At each end of two cross tubes in the carrier's platform lift, a guide roller runs in a steel channel. Please design the axle that carries it.

Measure from the tube's end face, outward. The tube is structural steel, 50 outside with a 40 bore. The roller is 66 across and 29 wide, and its inner face should stand about 6.5 out. It has a pressed-in composite bush, 30 bore and 20 long, starting at the same face; beyond the bush the roller is recessed to 44. A washer, 40 across and 3 thick, with an M8 screw keeps the roller on. The channel's web is 39 out, and nothing may touch it.

Allow 7.5 kN across the roller, which covers an uneven load. It rolls about 0.7 m at each lift, slowly, often wet with sea water and sand, and the bush gets no grease. Quantity: 240 a year.

An ungreased bush in sea water needs a journal that doesn't rust, so the axle is stainless 316, turned from both ends of a sawn billet.

The journal is 29.8 mm, which gives 0.2 mm of running play. It is 21 mm long for a 20 mm bush, so the washer can be screwed hard against the axle's end while the roller stays free. With washer and screw head the stack ends about 35 mm out, clear of the web.

A collar 48 mm across and 6 mm thick seats on the tube's end, sets the roller's place and gives an edge to weld to. Behind it a 39.7 mm spigot reaches 40 mm into the tube, so that the bore shares the bending.

The load acts at the roller's middle, 15 mm from the journal's root: 7.5 kN × 15 mm / 2,590 mm³ = 43 MPa. The bush sees 12.5 MPa on average. The end is tapped M8 in a hole 22 mm deep.

The model, in CadQuery:

```python
"""Stub axle."""

import cadquery as cq

ROLLER_TUBE_D, ROLLER_TUBE_WALL = 50, 5
PIN_PLAY = 0.2
STUB_COLLAR = 6
JOURNAL_D = 30
ROLLER_BUSH_L = 20
STUB_END = STUB_COLLAR + ROLLER_BUSH_L + 1

spigot, journal, end = ROLLER_TUBE_D / 2 - ROLLER_TUBE_WALL - 0.15, (JOURNAL_D - PIN_PLAY) / 2, STUB_END
axle = (
    cq.Workplane("XZ")
    .polyline([(0, -40), (spigot - 1, -40), (spigot, -39), (spigot, 0), (24, 0), (24, STUB_COLLAR), (journal, STUB_COLLAR), (journal, end - 1),
               (journal - 1, end), (0, end)])
    .close()
    .revolve(360, (0, 0, 0), (0, 1, 0))
    .faces(">Z")
    .workplane(origin=(0, 0, end))
    .hole(8, 22)
)

result = axle
```
